Two ferrite blocks, each 162 × 101 × 24 mm, face each other across a 41 mm gap astride a vacuum pump. Design the part that holds them apart, returns their flux and carries the pump. The field in the gap is 0.17 T, and the blocks pull together with 190 N.

Heights count down from the top of two posts, on which the part rests. The posts are 14 mm across, tapped M6 and 30 mm either side of the middle.

- The blocks reach from 26 to 127 mm down; the pump's shoulder is at 129.5 mm.
- A frame takes hold from either side with two M8 bolts, 60 mm apart and 44 mm down. They reach 8 mm in and must not touch ferrite.
- Covers are held by M3 screws in the end faces, 51 mm from the centre plane and 34 mm down.

The bay is 125 mm wide. The part works in room air and at 150 °C. It must lift off for hotter bakes. We need 300 a year.

Flux sets the thickness. With 11 mm behind the blocks the steel carries 0.17 × 101 × 162 / (11 × 175) = 1.4 T before leakage, which mild steel still conducts well. Hence a 175 × 12 mm flat bar of S235, bent hot into an inverted U with 14 mm inside radii. One piece has no joints in the flux path.

Bending cannot hold the gap, so seats 1 mm deep are milled afterwards, 89 mm apart. Their upper shoulders also stop the blocks from sliding up. The outside is 111 mm wide, and the legs end 1 mm above the pump's shoulder.

Two countersunk holes take the M6 screws into the posts, so the yoke lifts off. The M8 holes are threaded 8 mm and drilled 10 mm deep, which leaves 1 mm of steel before the ferrite. Their floors must be cut flat with an end mill: an ordinary drill's point would go 2 mm deeper and break through into the seat. Paint protects the steel, with the threads masked.

The part in FreeCAD (millimetres):

```python
"""Yoke. Heights (z) count up from the axis of the pump's inlet; the tops of the posts are at z = 153."""

from math import radians, tan
import FreeCAD as App
import Part
from FreeCAD import Vector

LENGTH = 175
MAGNET_H = 101
MAGNET_T = 24
MAGNET_GAP = 41
YOKE_T, YOKE_R, YOKE_BOTTOM, YOKE_TOP = 12, 14, 24.5, 165
SEAT_DEPTH, SEAT_Y = 1, MAGNET_GAP / 2 + MAGNET_T  # the magnets' seats are milled after bending and set the gap
LEG_Y = SEAT_Y - SEAT_DEPTH + YOKE_T / 2
MOUNT_D, MOUNT_SINK, MOUNT_PITCH, MOUNT_Z = 8, 9.5, 60, 109
MOUNT_THREAD, MOUNT_DRILLED = 8, 10  # blind, so that no bolt reaches the ferrite
YOKE_HOLE = 6.6
YOKE_SINK = 13.6
COVER_T = 1
COVER_H = 102
COVER_SCREW_Y = 51
COVER_SCREW_Z = 119
COVER_THREAD = 9
COVER_DRILLED = 12
MAGNET_Z = YOKE_BOTTOM + COVER_T + COVER_H / 2
SEAT_TOP = MAGNET_Z + MAGNET_H / 2
SCREW_D = 3
DOWN = Vector(0, 0, -1)
CORE = {3: 2.5, 6: 5, 8: 6.8}  # tap drills


def block(half_width, top):
    """A block over the yoke's length, from the yoke's bottom up."""
    return Part.makeBox(LENGTH, 2 * half_width, top - YOKE_BOTTOM, Vector(-LENGTH / 2, -half_width, YOKE_BOTTOM))


def arch(half_width, top, radius):
    """A block with its two long top edges rounded."""
    body = block(half_width, top)
    edges = [e for e in body.Edges if abs(e.CenterOfMass.z - top) < 1e-6 and abs(e.CenterOfMass.x) < 1e-6]
    return body.makeFillet(radius, edges)


def countersunk(r, sink_r, depth):
    """The room of a hole below z = 0, with a 90 degree countersink."""
    return Part.makeCylinder(r, depth, Vector(), DOWN).fuse(Part.makeCone(sink_r, 0, sink_r, Vector(), DOWN))


def blind_thread(d, thread, drilled):
    """The room of a tapped hole below z = 0, with the drill's point."""
    r = CORE[d] / 2
    point = r * tan(radians(31))
    core = Part.makeCylinder(r, drilled - point, Vector(), DOWN)
    tip = Part.makeCone(r, 0, point, Vector(0, 0, point - drilled), DOWN)
    return Part.makeCylinder(d / 2, thread, Vector(), DOWN).multiFuse([core, tip])


def placed(shape, position, rotation):
    return shape.transformed(App.Placement(position, rotation).toMatrix())


side = LEG_Y + YOKE_T / 2
yoke = arch(side, YOKE_TOP, YOKE_R + YOKE_T).cut(arch(side - YOKE_T, YOKE_TOP - YOKE_T, YOKE_R))
yoke = yoke.cut(block(SEAT_Y, SEAT_TOP))

holes = []
top_hole = countersunk(YOKE_HOLE / 2, YOKE_SINK / 2, YOKE_T)
for x in (-MOUNT_PITCH / 2, MOUNT_PITCH / 2):
    holes.append(top_hole.translated(Vector(x, 0, YOKE_TOP)))

# M8 holes for the stand
mount = countersunk(MOUNT_D / 2, MOUNT_SINK / 2, MOUNT_THREAD)
mount = mount.fuse(Part.makeCylinder(CORE[MOUNT_D] / 2, MOUNT_DRILLED, Vector(), DOWN))
for s in (-1, 1):
    for x in (-MOUNT_PITCH / 2, MOUNT_PITCH / 2):
        holes.append(placed(mount, Vector(x, s * side, MOUNT_Z), App.Rotation(Vector(1, 0, 0), -s * 90)))

thread = blind_thread(SCREW_D, COVER_THREAD, COVER_DRILLED)
for s in (-1, 1):
    for y in (-COVER_SCREW_Y, COVER_SCREW_Y):
        holes.append(placed(thread, Vector(s * LENGTH / 2, y, COVER_SCREW_Z), App.Rotation(Vector(0, 1, 0), s * 90)))

for hole in holes:
    yoke = yoke.cut(hole)

result = yoke.removeSplitter()
Part.show(result)
```
